At the tail of a camera drone, two antennas plug into the back of a video unit and rise past the roof. Vibration must not work the plugs loose, and the unit's top needs steadying sideways. Datum: midway between the rear pillars, x rearward, y right, z = 0 on top of the duct eyes.

- Pillars: 5 mm at (0, ±13), free from z = 0 to 9, where the roof plate lies. Fill that height without play.
- The roof plate is 2 mm thick and ends at x = 4.
- Video unit: 14.4 mm thick, centred on y = 0, rear face at x = 2, top at z = 6.5.
- Antenna stems rise at x = 6.5: the left, y = -4, is 3.4 mm thick; the right, y = 4, is 2.6 mm. Their caps are 13 mm wide, and they are already plugged in when this part is fitted. The video unit is still outside the frame then, and is lowered between the standing pillars afterwards.
- The left plug sits at z = -6, and its stiff ferrule reaches up to z = 13. The right plug sits at z = -22; its ferrule ends at z = -3, and only flexible cable rises from there. A well in the unit's lower cradle keeps the right plug in.
- A 50 g knock pulls each antenna rearward with 1.8 N.
- It must not disturb the radio signal; 120 a year.

More metal near the antennas could disturb their signal, so the part is plastic. PETG is stiff enough, and the flat underside lets it print without supports.

The 13 mm caps cannot pass through a hole of stem size. Each stem therefore has a slot open toward the video unit, 3.7 mm wide on the left and 2.9 mm on the right, and the holder slides on from behind while the unit is still outside the frame. Unit, antennas and holder then go down together, the eyes over the pillars. The closed end of the left slot then stops the stiff ferrule from moving back and pulling out its plug. The right slot only guides the cable, 22 mm above its plug; the cradle's well keeps that plug in.

The bridge around the stems is 15 mm wide and 10.5 mm tall. It rises behind the roof plate with 0.3 mm of clearance, which guides the stems higher up.

Two arms hold the unit's rear corners with 0.2 mm of play on each side. They join eyes 7.8 mm in diameter and 9 mm tall, which fill the height on the pillars. Six ribs at each end of the bores, reamed to 4.95 mm, grip the pillars.

The model, in CadQuery:

```python
"""Antenna holder. Two eyes on the rear standoffs, whose arms hold the video unit's upper corner, and a bridge that guides the stalks and keeps the left plug in."""

import cadquery as cq

STANDOFF_X, STANDOFF_Y = 45.5, 13
STANDOFF_D, STANDOFF_L = 5, 40
PLATE_Z = 3
PLATE_T = 3
DECK = PLATE_Z + PLATE_T
TOP_Z = DECK + STANDOFF_L
BODY_L = 99
RIM_Z = 37
EYE_D = 7.8
EYE_BORE = 5.4
RIBS, RIB_W, RIB_L, RIB_TIGHT = 6, 0.9, 3, 0.05
RIB_BORE = STANDOFF_D - RIB_TIGHT
LEAD_IN = 0.3
SLIDE_PLAY = 0.3  # round and between printed pieces
UPPER_L = TOP_Z - RIM_Z
VIDEO_L = 44
VIDEO_T = 14.4
VIDEO_X = 25.5
VIDEO_PLAY = 0.2
ANTENNA_X = 52
ANTENNA_Y = 4
STALK_D = 2.6
FERRULE_D = 3.4
HOLDER_W, HOLDER_T, HOLDER_R, HOLDER_TOP = 15, 5.8, 2.5, 47.5


def ribbed_bore(length):
    """The room for a standoff: a bore with a band of ribs and a lead-in at each end."""
    crest, mouth = RIB_BORE / 2, EYE_BORE / 2 + LEAD_IN
    ribs = cq.Workplane("XY").polarArray(EYE_BORE / 2, 0, 360, RIBS).rect(EYE_BORE / 2, RIB_W).extrude(length)
    bore = (
        cq.Workplane("XY")
        .circle(EYE_BORE / 2)
        .extrude(length)
        .cut(ribs)
        .union(cq.Workplane("XY").circle(crest).extrude(length))
    )
    if length > 2 * RIB_L:
        bore = bore.union(cq.Workplane("XY", origin=(0, 0, RIB_L)).circle(EYE_BORE / 2).extrude(length - 2 * RIB_L))
    for z, direction in ((0, 1), (length, -1)):
        cone = cq.Solid.makeCone(mouth, mouth - 2 * LEAD_IN, 3 * LEAD_IN, cq.Vector(0, 0, z), cq.Vector(0, 0, direction))
        bore = bore.union(cq.Workplane(obj=cone))
    return bore


reach, flank, back_x = ANTENNA_X - STANDOFF_X, VIDEO_T / 2 + VIDEO_PLAY, VIDEO_X + VIDEO_L / 2 + VIDEO_PLAY - STANDOFF_X
bore = ribbed_bore(UPPER_L)
eyes = [(0, -STANDOFF_Y), (0, STANDOFF_Y)]
arm = [(0, STANDOFF_Y + EYE_D / 2), (-EYE_D / 2, STANDOFF_Y), (-EYE_D / 2, flank + LEAD_IN), (LEAD_IN - EYE_D / 2, flank), (back_x, flank)]
back = [(reach, HOLDER_W / 2), (EYE_D / 2 - 1, STANDOFF_Y + 2)]
half = back + arm
bridge = (
    cq.Workplane("XY", origin=(BODY_L / 2 - STANDOFF_X + SLIDE_PLAY, 0, 0))
    .box(HOLDER_T, HOLDER_W, HOLDER_TOP - RIM_Z, centered=(False, True, False))
    .edges("|Z")
    .fillet(HOLDER_R)
)
holder = (
    cq.Workplane("XY")
    .polyline(half + [(x, -y) for x, y in reversed(half)])
    .close()
    .extrude(UPPER_L)
    .union(cq.Workplane("XY").pushPoints(eyes).circle(EYE_D / 2).extrude(UPPER_L))
    .union(bridge)
)
for x, y in eyes:
    holder = holder.cut(bore.translate((x, y, 0)))

# a way for each stalk, open toward the video unit
for side, d in ((-1, FERRULE_D), (1, STALK_D)):
    way = (
        cq.Workplane("XY")
        .center(reach / 2, side * ANTENNA_Y)
        .slot2D(reach + d + SLIDE_PLAY, d + SLIDE_PLAY)
        .extrude(HOLDER_TOP - RIM_Z)
    )
    holder = holder.cut(way)

result = holder
```
